On a robot's board gripper, each quarter of the frame has two suction cups that share one vacuum feed. Measured along the frame from its centre, the cups' hose fittings stand at 265 and 1,250 mm, outboard of an aluminium rail that is 50 mm wide and ends at 1,350 mm. The part that splits the feed between them is fixed along the top of that rail, starting beyond a mounting plate that ends at 215 mm; it may run to 1,500 mm. The feed comes from the inboard side. Hoses are 8 mm, on elbow fittings with M10×1 threads, and the vacuum is 0.6 bar. Total need: 2,400 a year.

A length of square tube is pipe and manifold in one. It has a flat side to weld to the rail and flat sides for the fittings. I take 40 × 40 × 4 mm in 6063-T6, 1,220 mm long, sawn and tapped; bought plugs close the ends. The vacuum hardly loads it. The wall is there for the threads: 4 mm gives M10×1 four turns.

Starting at 230 mm, it clears the plate by 15 mm. It ends at 1,450 mm, 100 mm past the rail; that end carries only its plug, so the weld stops where the rail does. The two outboard ports lie 195 and 860 mm from the inner end, so both lie between the cups, each 160 mm along from its own, and both cups take the same short hose. The feed enters on the opposite side at 530 mm, about midway between them, so both cups draw through equal lengths.

The part in build123d (millimetres):

```python
"""Vacuum pipe, along x from the middle of its inner end, which lies 230 mm from the frame's centre; y points outboard."""

from collections import namedtuple
from math import acos, atan2, cos, hypot, pi, radians, sin, tan
from build123d import *

O, X, Y, Z = Vector(0, 0, 0), Vector(1, 0, 0), Vector(0, 1, 0), Vector(0, 0, 1)
CUT = Mode.SUBTRACT


def facing(at, out=Z, across=None):
    """The place at a point whose z points out."""
    return Location(Plane(Vector(at), x_dir=across or (Y if abs(out.X) > 0.9 else X), z_dir=out))


def grid(xs, ys, zs):
    return [Vector(x, y, z) for x in xs for y in ys for z in zs]


def both(size):
    return (-size, size)


Seat = namedtuple("Seat", "at out d height rough fit", defaults=(0, False))  # floor's middle; rough: the hole before
Flat = namedtuple("Flat", "at out length width along", defaults=(X,))
Rebate = namedtuple("Rebate", "at out size corner height width")  # a step of this width round a cored window
Scoop = namedtuple("Scoop", "at out size")  # a flat in a rear wall, cut from below by a disc, which runs out at both ends
Cone = namedtuple("Cone", "at out d depth")  # a countersink of 60 degrees in the mouth of a bore
Groove = namedtuple("Groove", "at out d width bore")
Channel = namedtuple("Channel", "at out d")  # for an O-ring in a face; d: inner wall
Slot = namedtuple("Slot", "at out width depth")  # round-ended, along x
Holes = namedtuple("Holes", "points out d depth pitch through reamed", defaults=(0, False, False))
PITCH = {4: 0.7, 5: 0.8, 6: 1, 8: 1.25, 10: 1.5, 12: 1.75, 16: 2, 20: 2.5, 24: 3}
FINE = {10: 1, 16: 1.5, 20: 1.5}
DRILL_POINT, DISC = 0.3, 100
STOCK = 4
LEAD_IN = 1
SHAFT_TAPER = 30
GLAND_WIDTH = 4
GLAND_DEPTH = 2.4
DOWEL_SLIDE = 2  # a slot is so much longer than wide


def tap_drill(d, pitch=None):
    return round(d - (pitch or PITCH[d]), 1)


PIPE = 40
PIPE_WALL = 4
PIPE_LENGTH = 1220
PIPE_PORTS = (195, 860)
PIPE_FEED = 530


def polygon(corners):
    """A face through corners (u, v), or (u, v, radius) where they are rounded."""
    points, turns = [Vector(*c[:2]) for c in corners], []
    for k, (corner, p) in enumerate(zip(corners, points)):
        if len(corner) == 2:
            turns.append([p])
            continue
        a, b = (points[k - 1] - p).normalized(), (points[(k + 1) % len(points)] - p).normalized()
        half, r = acos(a.dot(b)) / 2, corner[2]
        turns.append([p + a * (r / tan(half)), p + (a + b).normalized() * (r / sin(half) - r), p + b * (r / tan(half))])
    return closed(turns)


def closed(turns):
    outline = []
    for turn, following in zip(turns, turns[1:] + turns[:1]):
        if len(turn) == 3:
            outline.append(Edge.make_three_point_arc(*turn))
        outline.append(Edge.make_line(turn[-1], following[0]))
    return Face(Wire(outline))


def belt(circles):
    """A face bounded by a belt that runs anticlockwise round circles (u, v, radius); a negative radius is a hollow."""
    leaves = [atan2(b[1] - a[1], b[0] - a[0]) - acos((a[2] - b[2]) / hypot(b[0] - a[0], b[1] - a[1])) for a, b in zip(circles, circles[1:] + circles[:1])]
    turns = []
    for k, (u, v, r) in enumerate(circles):
        wrap = (leaves[k] - leaves[k - 1]) % (2 * pi) - 2 * pi * (r < 0)
        turns.append([Vector(u + r * cos(t), v + r * sin(t)) for t in (leaves[k - 1] + wrap * f for f in (0, 0.5, 1))])
    return closed(turns)


def oblong(u0, u1, v0, v1, r):
    return polygon([(u0, v0, r), (u1, v0, r), (u1, v1, r), (u0, v1, r)])


def panel(size, r, less=0):
    return oblong(*both(size[0] / 2 - less), *both(size[1] / 2 - less), r)


def spun(profile, at=O, out=Z):
    """The solid of a half section of (radius, height)."""
    return facing(at, out) * Solid.revolve(Plane.XZ * polygon(profile), 360, Axis.Z)


def rod(d, z0, z1, at=O, out=Z):
    return Solid.make_cylinder(d / 2, z1 - z0, Plane(facing(Vector(at) + out * z0, out)))


def block(xs, ys, zs):
    return Solid.make_box(abs(xs[1] - xs[0]), abs(ys[1] - ys[0]), abs(zs[1] - zs[0]), Plane((min(xs), min(ys), min(zs))))


def drilled_depth(holes):
    """How far the drill's full diameter goes."""
    return holes.depth + 3 * holes.pitch


def cutter(feature):
    """What one machined feature takes away."""
    if isinstance(feature, Flat):
        return [facing(feature.at, feature.out, feature.along) * block(both(feature.length / 2), both(feature.width / 2), (0, STOCK + 1))]
    if isinstance(feature, Rebate):
        return [facing(feature.at, feature.out) * Solid.extrude(panel(feature.size, feature.corner), Z * (feature.height + 1))]
    if isinstance(feature, Scoop):
        length, height = feature.size
        return [Solid.extrude(Pos(feature.at - Z * height / 2) * belt([(-DISC / 2, y, DISC / 2) for y in both(length / 2)]), Z * height)]
    if isinstance(feature, Cone):
        return [spun([(0, -feature.depth - 1), *[(feature.d / 2 + (feature.depth + z) * tan(radians(SHAFT_TAPER)), z) for z in (-feature.depth - 1, 1)], (0, 1)], feature.at, feature.out)]
    if isinstance(feature, Groove):
        return [rod(feature.d, 0, feature.width, feature.at, feature.out)]
    if isinstance(feature, Channel):
        r = feature.d / 2
        return [spun([(r, -GLAND_DEPTH), (r + GLAND_WIDTH, -GLAND_DEPTH), (r + GLAND_WIDTH, 1), (r, 1)], feature.at, feature.out)]
    if isinstance(feature, Slot):
        outline = belt([(x, 0, feature.width / 2) for x in both(DOWEL_SLIDE / 2)])
        return [facing(feature.at + feature.out, feature.out) * Solid.extrude(outline, -Z * (feature.depth + 1))]
    if isinstance(feature, Seat):
        r, h = feature.d / 2, feature.height
        mouth = [(r, h - LEAD_IN), (r + LEAD_IN + 0.5, h + 0.5), (0, h + 0.5)] if feature.fit else [(r, h + 1), (0, h + 1)]
        return [spun([(0, 0), (r, 0), *mouth], feature.at, feature.out)]
    r, core, deep = feature.d / 2, (tap_drill(feature.d, feature.pitch) if feature.pitch else feature.d) / 2, drilled_depth(feature)
    end = [(0, -feature.depth)] if feature.through else [(core, -feature.depth), (core, -deep)] * bool(feature.pitch) + [(0, -deep - 2 * core * DRILL_POINT)]
    return [spun([(0, 1), (r, 1), (r, -feature.depth), *end], p, feature.out) for p in feature.points]


def machine(features):
    if features:
        add([solid for feature in features for solid in cutter(feature)], mode=CUT)


def tapped(points, out, d, depth, through=False, pitches=PITCH):
    return Holes(points, out, d, depth, pitches[d], through)


PIPE_HOLES = [tapped(grid(xs, [out.Y * PIPE / 2], [0]), out, 10, PIPE_WALL + 1, True, FINE) for xs, out in ((PIPE_PORTS, Y), ([PIPE_FEED], -Y))]
width = PIPE
height = PIPE
length = PIPE_LENGTH
wall = PIPE_WALL
features = PIPE_HOLES

with BuildPart() as piece:
    with BuildSketch(Plane.YZ):
        Rectangle(width, height)
        if wall:
            Rectangle(width - 2 * wall, height - 2 * wall, mode=CUT)
    extrude(amount=length)
    machine(features)

result = piece.part
```
